Two small plungers lock a blade cartridge on its dovetail. A screw with cones crosses behind them and drives them outwards.

Datum: the point where the screw's axis crosses the plunger's 5 mm bore at right angles. When tight, the cone there has a radius of 2.94 mm and a slope of 15°. Backed off 1.25 mm, the cone gives way to a neck of 2.1 mm radius with a 0.5 mm fillet, whose shoulder stops on the plunger's side, and the plunger must be able to retreat 0.33 mm. The bore ends 14.3 mm out; the cartridge's aluminium flank crosses its axis at 16.2 mm, tilted 30° from square about a line parallel to the screw. A fixed 2 mm pin crosses the bore's edge, 9 mm out and 2.5 mm to the side where the cone is thicker, to keep the plunger in and upright. Seen from outside with the pin on the right, the flank is nearest to the screw at the top.

One plunger may have to take the full 3.4 kN alone. Two per product: 800 a year.

With 3.4 kN on a 5 mm bore this has to be hard steel: 42CrMo4, turned and milled, hardened to 45 HRC and blackened. The diameter is 4.9 mm, loose enough to need no grinding after hardening.

The inner end has a saddle of 4 mm radius, tilted 15°, so the cone lies along a line instead of on a point. That end starts 2.5 mm from the screw's axis; retreated by 0.33 mm it still clears the neck, and a 0.4 mm chamfer clears the fillet.

The outer end is cut at 30° to lie flat on the cartridge's flank. Both ends therefore need the right rotation, which the pin gives: it runs on a flat 1 mm deep and 3 mm long, leaving half a millimetre of movement each way. The tilted flank pushes sideways with 3,400 x tan 30° = 1,960 N, 1.9 mm outside the bore: 1,960 x 1.9 / 11.6 + 3,400 / 18.9 = 500 MPa.

The part in OpenSCAD (millimetres):

```openscad
// Lock plunger.

$fn = 96;

FLANK = tan(30);  // slope of the cartridge's flank
THROAT = 9.5;
LOCK_Y = 5;
LOCK_Z = -3;
CONE_ANGLE = 15;
LOCK_NECK = 2.1;
NECK_FILLET = 0.5;
SADDLE_R = 4;
PLUNGER_R = 2.45;
LOCK_TRAVEL = 1.25;
PLUNGER_END = 2.5;  // loosened, the plunger's chamfered end clears the neck and its fillet
PLUNGER_EDGE = 0.4;
KEY_PIN_Y = -4;
KEY_FLAT = 1.45;
KEY_FLAT_L = 3;
WEDGE = tan(CONE_ANGLE);
CONE_R = LOCK_NECK + NECK_FILLET - NECK_FILLET / tan(45 - CONE_ANGLE / 2);  // where the cone, run on, meets the shoulder
TOUCH_R = CONE_R + (PLUNGER_R + LOCK_TRAVEL) * WEDGE;  // on the plunger's axis
PLUNGER_L = LOCK_Y + THROAT - LOCK_Z * FLANK;  // from the screw's axis
KEY_FLAT_Z = LOCK_Y - KEY_PIN_Y;  // from the screw's axis
PLUNGER_PROFILE = [
    [0, PLUNGER_END],
    [PLUNGER_R - PLUNGER_EDGE, PLUNGER_END],
    [PLUNGER_R, PLUNGER_END + PLUNGER_EDGE],
    [PLUNGER_R, PLUNGER_L + 1.6],
    [0, PLUNGER_L + 1.6]
];

// everything above the sloping dovetail flank
reach = 2 * PLUNGER_R;
module above_flank() {
    rotate([90, 0, 90])
        linear_extrude(height = 2 * reach, center = true)
            polygon([
                [-reach, PLUNGER_L + reach * FLANK],
                [reach, PLUNGER_L - reach * FLANK],
                [reach, PLUNGER_L + reach * FLANK]
            ]);
}

// lies along the lock screw's cone
module saddle() {
    translate([0, 0, TOUCH_R])
        rotate([0, -CONE_ANGLE, 0])
            translate([0, 0, -SADDLE_R])
                rotate([0, 90, 0])
                    cylinder(r = SADDLE_R, h = 4 * SADDLE_R, center = true);
}

module key_flat() {
    translate([KEY_FLAT, -1.5 * PLUNGER_R, KEY_FLAT_Z - KEY_FLAT_L / 2])
        cube([PLUNGER_R, 3 * PLUNGER_R, KEY_FLAT_L]);
}

module plunger() {
    difference() {
        rotate_extrude()
            polygon(PLUNGER_PROFILE);
        above_flank();
        saddle();
        key_flat();
    }
}

plunger();
```
